A small lunar rover has a wedge-shaped body. This upright side wall joins its floor to its deck between nose and axle. Four are needed a year.

Datum: the wall's mid-length on the floor's top face, with positions measured toward the rear.

- The deck's underside is 74 mm above the floor.
- Floor (5 mm thick) and deck (8 mm) both have slots 20.5 × 8.5 mm at −51 and +102.
- Clearance holes for M4 countersunk screws, on the slots' centreline: floor at −102, 0, +51 and +153; deck at −102, 0 and +51.
- Neighbouring walls leave about 315 mm of length.
- Load: 100 N of vertical shear between nose and axle.
- The floor and deck are stainless steel, and the body cools far below its building temperature.
- The wall's weight is welcome, but it shouldn't lead heat freely up to the deck.

Floor and deck are stainless, so the wall is too: all three shrink together, and 304 leads little heat upward. A flat laser-cut plate needs no tooling.

The thickness follows from the screws. An M4 thread in the edge of 8 mm plate keeps 2 mm of metal on each side, and 8 mm also fits the slots. The threads are 10 mm deep. Two 20 mm tabs on each edge, 4.5 mm high, locate the wall and stay below the outer faces of both plates.

A solid wall would lead more heat up to the deck, so I cut it to a truss of six bays, with 12 mm chords, 8 mm posts and 6 mm diagonals. At about 49°, a diagonal takes some 133 N on 6 × 8 mm, or 3 MPa. The posts stand on the screw and tab positions, which puts metal behind every thread. Window corners have a 3 mm radius. The wall is 314 mm long.

CAD program (CadQuery, mm):

```python
"""Flank, drawn lying flat: x runs to the rear from mid-length, y up from the floor's top face, z through the thickness."""

import math
import cadquery as cq

PITCH = {2: 0.4, 2.5: 0.45, 3: 0.5, 4: 0.7, 5: 0.8, 8: 1.25}
FLOOR_Z = 114
FLOOR_T = 5
DECK_TOP = 201
DECK_T = 8
WALL_T = 8
TAB_W = 20
TAB_H = 4.5
BAYS, POST_W, CHORD_H, BRACE_W, TRUSS_R = 6, 8, 12, 6, 3
FLANK_L = 314
FLOOR_TOP, DECK_Z = FLOOR_Z + FLOOR_T, DECK_TOP - DECK_T
WALL_H = DECK_Z - FLOOR_TOP


def tapped(thread, points, y, way, depth):
    """Blind tapped holes that start at height y and run up (way 1) or down (way -1)."""
    mouths = cq.Workplane("XZ", origin=(0, y, WALL_T / 2)).pushPoints(points)
    thread_holes = mouths.circle(thread / 2).extrude(-way * depth)
    drill_holes = mouths.circle((thread - PITCH[thread]) / 2).extrude(-way * (depth + 3 * PITCH[thread]))
    return thread_holes.union(drill_holes)


def truss_posts(length):
    return [(length - POST_W) * (k / BAYS - 0.5) for k in range(BAYS + 1)]


def wall_blank(length, tabs):
    strips = (
        cq.Workplane("XY")
        .pushPoints([(t, WALL_H / 2) for t in tabs])
        .rect(TAB_W, WALL_H + 2 * TAB_H)
        .extrude(WALL_T)
        .edges("|Z")
        .chamfer(1)
    )
    return cq.Workplane("XY").center(0, WALL_H / 2).rect(length, WALL_H).extrude(WALL_T).union(strips)


def truss_windows(length):
    posts, low, high, windows = truss_posts(length), CHORD_H, WALL_H - CHORD_H, []
    for k in range(BAYS):
        a, b = posts[k] + POST_W / 2, posts[k + 1] - POST_W / 2
        a, b = (a, b) if k % 2 else (b, a)
        brace = BRACE_W / 2 * math.hypot(b - a, high - low)
        run, rise = brace / (high - low) * math.copysign(1, b - a), brace / abs(b - a)
        windows += [[(a + run, low), (b, low), (b, high - rise)], [(a, low + rise), (b - run, high), (a, high)]]
    return windows


length = FLANK_L
posts = truss_posts(length)
screws, tabs = [posts[k] for k in (1, 3, 4, 6)], [posts[2], posts[5]]

truss = wall_blank(length, tabs)
for corners in truss_windows(length):
    window = cq.Workplane("XY").polyline(corners).close().extrude(WALL_T).edges("|Z").fillet(TRUSS_R)
    truss = truss.cut(window)

truss = truss.cut(tapped(4, [(t, 0) for t in screws], 0, 1, 10))
truss = truss.cut(tapped(4, [(t, 0) for t in screws[:-1]], WALL_H, -1, 10))  # the deck has no hole above the rearmost post

result = truss
```
